This base houses a dry cabinet's dryer and mains supply and carries its chamber, 20 kg in all on four feet. From the middle of its lower front edge (x right, y back, z up, mm) it takes feet at x ±135, y 20/280; control board fixings at x −80/−140, y 125/205; supply fixings at x 79/141, y 78/152; displays at x −69/−3, z 68, lamps at x −108 and keys at x −130, z 61/75; a rear 60 mm fan at x 40, z 76, an inlet 27.5×47.5 at x 128, z 58, and a drawer 70 wide at x −19.6, z 2–16, whose guide starts at y 118; and a deck 311.2×297.2, flush at z 126, which stands on four 6 mm pins welded inside the side walls at y 55/245, z 105, and is screwed at z 115 through the sides at y 140/265 and the rear at x ±128. It is earthed, wiped with water, and must let out the fan's air and spilt liquid; 1,000 a year.

Mains parts inside and the need for an earth call for metal. The shell is 1 mm steel DC01, laser-cut, bent into a floor with four walls and powder-coated, with the earth points masked. At 314 × 300 × 126 mm it leaves the deck 0.4 mm of play on every side.

The bends stop 3 mm short of the corners, so that two bends never meet and tear the sheet. Front and rear walls cover the side walls' edges, which keeps the seams off the front.

Holes in the floor are 4.2 and 5.4 mm, for clinched nuts and standoffs: 1 mm of sheet holds little more than one turn of M4 thread.

The drawer's opening is 73 mm wide and runs through the rear bend, so the drawer slides out at floor level. Ten rear slots, 50 × 4 mm, let the fan's air out. Twelve more in the floor lie just ahead of the drawer's guide and drain liquid that runs forward.

The model, in build123d:

```python
"""Base shell. Here z counts from the ground under the feet, 7 mm below the shell's lower front edge."""

import math
from build123d import *

BASE_W, DEPTH, BASE_H, FOOT_H = 314, 300, 126, 7
SHEET, RELIEF, SEAM = 1, 3, 0.2
INSIDE_Z = FOOT_H + SHEET
REAR_SCREW_X = 128
DECK_SCREW_YS, DECK_SCREW_Z = (140, 265), 122
FEET = [(x, y) for x in (-135, 135) for y in (20, DEPTH - 20)]
M3_CLEAR, M4_CLEAR, M3_CLINCH, M4_CLINCH = 3.4, 4.5, 4.2, 5.4
SINK_X = 20
PELTIER_T = 4.6
BLOCK_H = 16
COLD_BASE = 5
COLD_FIN_H = 15
POCKET_DEEP = 1
BLOCK_Z = PELTIER_T - POCKET_DEEP
COLD_Z = BLOCK_Z + BLOCK_H
DRAIN_X = SINK_X - COLD_Z - COLD_BASE - COLD_FIN_H  # under the tips of the cold fins
TRAY_W = 70
TRAY_H = 14
TRAY_PLAY = 0.5
TRAY_Z = INSIDE_Z + SHEET
GUIDE_W = TRAY_W + 2 * (TRAY_PLAY + SHEET)
GUIDE_Y = 118
FAN_PITCH = 50
FAN_BORE = 57
FAN_X = 40
FAN_Z = 83
FAN_SCREWS = [(FAN_X + s * FAN_PITCH / 2, FAN_Z + t * FAN_PITCH / 2) for s in (-1, 1) for t in (-1, 1)]
PANEL_Z, WINDOW_H, WINDOWS = 75, 25, ((-70, 37), (-10, 48))  # middle and width of each window
KEY_X = -130
LAMP_X = -108
MARK_ZS = (PANEL_Z + 7, PANEL_Z - 7)
CONTROL = (-110, 165)
CONTROL_HOLES = [(x, y) for x in (-30, 30) for y in (-40, 40)]
STANDOFFS = [(CONTROL[0] + x, CONTROL[1] + y) for x, y in CONTROL_HOLES]
SUPPLY, SUPPLY_HOLES = (110, 115), [(x, y) for x in (-31, 31) for y in (-37, 37)]
SUPPLY_SCREWS = [(SUPPLY[0] + x, SUPPLY[1] + y) for x, y in SUPPLY_HOLES]
INLET_X, INLET_Z, INLET_CUT = 128, 65, (27.5, 47.5)  # IEC 60320 C14 with a 5 x 20 fuse and a switch
UP = (Align.CENTER, Align.CENTER, Align.MIN)


def channel(width, height, thickness=SHEET):
    """Section of a strip bent to a U, with an inner radius of one thickness."""
    x = (width - thickness) / 2
    with BuildSketch() as section:
        with BuildLine():
            FilletPolyline((-x, height), (-x, thickness / 2), (x, thickness / 2), (x, height), radius=1.5 * thickness)
        trace(line_width=thickness)
    return section.sketch


def pan(width, depth, height):
    """A folded tray with relieved corners; the end walls cover the edges of the side walls."""
    with BuildPart() as tray:
        for plane, across, along in ((Plane.XZ, width, depth), (Plane.YZ, depth, width)):
            with BuildSketch(plane):
                add(channel(across, height))
            extrude(amount=along / 2 - RELIEF, both=True)
        with BuildSketch(Plane.XY.offset(RELIEF)):
            with GridLocations(width - SHEET, 0, 2, 1):
                Rectangle(SHEET, depth - 2 * (SHEET + SEAM))
            with GridLocations(0, depth - SHEET, 1, 2):
                Rectangle(width, SHEET)
        extrude(amount=height - RELIEF)
    return tray.part


with BuildPart() as shell:
    with Locations((0, DEPTH / 2, FOOT_H)):
        add(pan(BASE_W, DEPTH, BASE_H))
    with BuildSketch(Plane.XZ):  # windows, keys and lamps
        for x, width in WINDOWS:
            with Locations((x, PANEL_Z)):
                RectangleRounded(width, WINDOW_H, 1)
        for x, d in ((KEY_X, 6.6), (LAMP_X, 5.4)):
            with Locations(*[(x, z) for z in MARK_ZS]):
                Circle(d / 2)
    extrude(amount=-SHEET, mode=Mode.SUBTRACT)
    with BuildSketch(Plane.XZ.offset(-DEPTH)):  # inlet, fan grille and exhaust
        with Locations((INLET_X, INLET_Z)):
            RectangleRounded(*INLET_CUT, 1)
        with Locations(*FAN_SCREWS):
            Circle(M4_CLEAR / 2)
        with Locations((0, DECK_SCREW_Z)), GridLocations(2 * REAR_SCREW_X, 0, 2, 1):
            Circle(M3_CLEAR / 2 + SEAM / 2)
        for x in range(-24, 25, 6):
            with Locations((FAN_X + x, FAN_Z)):
                SlotOverall(round(math.sqrt(FAN_BORE**2 - 4 * x**2)) - 2, 4, rotation=90)
        with Locations((-100, 80)), GridLocations(8, 0, 10, 1):
            SlotOverall(50, 4, rotation=90)
    extrude(amount=SHEET, mode=Mode.SUBTRACT)
    with Locations((DRAIN_X, DEPTH, 0)):  # the tray's opening runs through the bend
        Box(GUIDE_W, 2 * RELIEF, TRAY_Z + TRAY_H + 1, align=UP, mode=Mode.SUBTRACT)
    with BuildSketch(Plane.XY.offset(FOOT_H)):  # fixings, exhaust and spill slots
        for places, d in ((FEET + SUPPLY_SCREWS, M4_CLINCH), (STANDOFFS, M3_CLINCH)):
            with Locations(*places):
                Circle(d / 2)
        with Locations((0, GUIDE_Y - 26)), GridLocations(10, 0, 12, 1):
            SlotOverall(50, 4, rotation=90)
    extrude(amount=SHEET, mode=Mode.SUBTRACT)
    with BuildSketch(Plane.YZ), Locations(*[(y, DECK_SCREW_Z) for y in DECK_SCREW_YS]):
        Circle(M3_CLEAR / 2 + SEAM / 2)
    extrude(amount=BASE_W, both=True, mode=Mode.SUBTRACT)

result = shell.part
```
